Gloved crews lock and free a drone's folding arm by turning one ring by hand, without tools. Lengths run outward from the fold axis. The fixed fork's two tips form a cone, 44 mm across at 16 mm and 42.4 mm at 28 mm. The arm inside them has an M42 x 2 male thread from 34 to 62 mm, then a smooth 39 mm sleeve up to rivet heads at 132.6 mm. Spread, the ring must take all play out of the joint, which carries 113 N m at full thrust, and must not work loose with vibration. Folded, a flat on the fork's side, 16 mm from the axis, is there to lock against. Grit and showers are usual. We need 480 rings a year.

A nut with a conical mouth does both jobs. Its cone narrows from 44 to 42.4 mm over 12 mm, 3.8° a side, so it wedges the fork's tips inward and friction holds it there. Folded, its front face runs home against the fork's flat.

The M42 x 2 thread is 29 mm long and covers all of the arm's. Nine turns draw the ring back 18 mm, past the 12 mm cone. After 15 turns it is off its thread, but stays on the sleeve.

A groove in the tail holds a 39 x 2 O-ring, squeezed from 2 to 1.7 mm on the sleeve. Its drag resists creeping, and it keeps grit from the thread.

The ring is 50 mm across and 60 mm long, with twelve flutes 1 mm deep for gloves, which leaves 3 mm of wall over the thread.

It is turned from 6061 tube, fluted on the mill and hard anodised, since bare aluminium would gall on the thread and cone.

CAD program (build123d, mm):

```python
"""Lock collar; z runs outward from its front face, which lies 16 mm from the fold axis when locked."""

import math
from build123d import *

CONE_FROM, CONE_TO, CONE_BASE, CONE_D = 16, 28, 44, 42.4  # under 4 degrees a side: it locks itself
THREAD_D = 42
SLEEVE_D = 39
COLLAR_D, COLLAR_L, COLLAR_GRIP, COLLAR_TAIL_D, COLLAR_THREAD_FROM, COLLAR_THREAD_TO = 50, 60, 42, 46, 17, 46
COLLAR_RELIEF, COLLAR_BORE = 4, SLEEVE_D + 0.3
DRAG_GROOVE = (42.4, 2.7)
DRAG_AT = 54
FLUTES, FLUTE_R, FLUTE_DEPTH = 12, 8, 1
BASE = (Align.CENTER, Align.CENTER, Align.MIN)
SIDES = (1, -1)


def outline(*corners):
    """A face through corners (x, y) or (x, y, radius)."""
    points, ends = [Vector(c[0], c[1]) for c in corners], []
    for k, corner in enumerate(corners):
        p, r = points[k], corner[2] if len(corner) > 2 else 0
        a, b = (points[k - 1] - p).normalized(), (points[(k + 1) % len(points)] - p).normalized()
        half = math.acos(max(-1, min(1, a.dot(b)))) / 2
        ends.append((p + a * r / math.tan(half), p + (a + b).normalized() * (r / math.sin(half) - r), p + b * r / math.tan(half)) if r else (p, None, p))
    edges = []
    for k, (start, middle, end) in enumerate(ends):
        if middle is not None:
            edges.append(Edge.make_three_point_arc(start, middle, end))
        edges.append(Edge.make_line(end, ends[(k + 1) % len(ends)][0]))
    face = Face(Wire(edges))
    return face if face.normal_at().Z > 0 else -face


def lathe(profile):
    """The half section of a piece turned about z, from (diameter, z)."""
    return Plane.XZ * outline(*[(d / 2, *rest) for d, *rest in profile])


COLLAR_PROFILE = [(COLLAR_D - 2, 0), (COLLAR_D, 1), (COLLAR_D, COLLAR_GRIP), (COLLAR_TAIL_D, COLLAR_L)]
COLLAR_MOUTH = [(CONE_D, COLLAR_THREAD_FROM), (CONE_D, CONE_TO - CONE_FROM), (CONE_BASE, 0)]
COLLAR_GROOVES = [(CONE_D, COLLAR_THREAD_TO, COLLAR_THREAD_TO + COLLAR_RELIEF), (DRAG_GROOVE[0], *(DRAG_AT - s * DRAG_GROOVE[1] / 2 for s in SIDES))]  # diameter, from and to
FLUTE_AT = COLLAR_D / 2 - FLUTE_DEPTH + FLUTE_R

with BuildPart() as collar:
    revolve(lathe(COLLAR_PROFILE + [(COLLAR_BORE, COLLAR_L), (COLLAR_BORE, COLLAR_THREAD_TO), (THREAD_D, COLLAR_THREAD_TO), (THREAD_D, COLLAR_THREAD_FROM)] + COLLAR_MOUTH), Axis.Z)
    for d, start, end in COLLAR_GROOVES:
        with Locations((0, 0, start)):
            Cylinder(d / 2, end - start, align=BASE, mode=Mode.SUBTRACT)
    with PolarLocations(FLUTE_AT, FLUTES):
        Cylinder(FLUTE_R, COLLAR_L, align=BASE, mode=Mode.SUBTRACT)

result = collar.part
```
